Steel pins of 1.98 mm carry the gears of a small servo, and their ends need support in glass-filled nylon. Three identical supports go into each servo, 300,000 a year. Each sits in a moulded 4.0 mm hole with at least 1.35 mm of depth. The worst one carries 180 N sideways from its pin in a stall, and the pin reaches to within 0.1 mm of the support's far end. The end of a rotating steel pinion, up to 5.5 mm across, faces the hole 0.35 to 0.4 mm from the nylon and must not rub on it. Grease is present, and the air reaches 55 °C.

A pin bearing straight on the nylon would press on it with 180 / (1.98 x 1.2), about 75 MPa, in a warm gearbox. A bush 4.04 mm across spreads the same load over a wider seat and brings that down to about 45.

I turn it from free-cutting brass bar, with seat and bore in one chucking so that they run true. The bore is reamed to 2.0 mm, a slip fit on the pin. The seat is knurled and 0.04 mm over the size of the hole, to grip the nylon, and a 0.3 mm chamfer leads it in.

A flange of 4.8 x 0.3 mm sets the depth and gives the turning pinion a brass face to run on, clear of the moulding. The total length of 1.6 mm leaves 1.3 in the hole.

CAD program (FreeCAD, mm):

```python
"""Bush."""

import FreeCAD as App
import Part
from FreeCAD import Vector

LEAD_IN = 0.3
BORE = 2.0
BUSH_D = 4.04
BUSH_L = 1.6
BUSH_FLANGE_D = 4.8
BUSH_FLANGE_T = 0.3

# its seat is knurled
seat = Part.makeCylinder(BUSH_D / 2, BUSH_L - LEAD_IN)
lead_in = Part.makeCone(BUSH_D / 2, BUSH_D / 2 - LEAD_IN, LEAD_IN, Vector(0, 0, BUSH_L - LEAD_IN))
flange = Part.makeCylinder(BUSH_FLANGE_D / 2, BUSH_FLANGE_T)
bore = Part.makeCylinder(BORE / 2, BUSH_L)

result = seat.multiFuse([lead_in, flange]).cut(bore).removeSplitter()
Part.show(result)
```
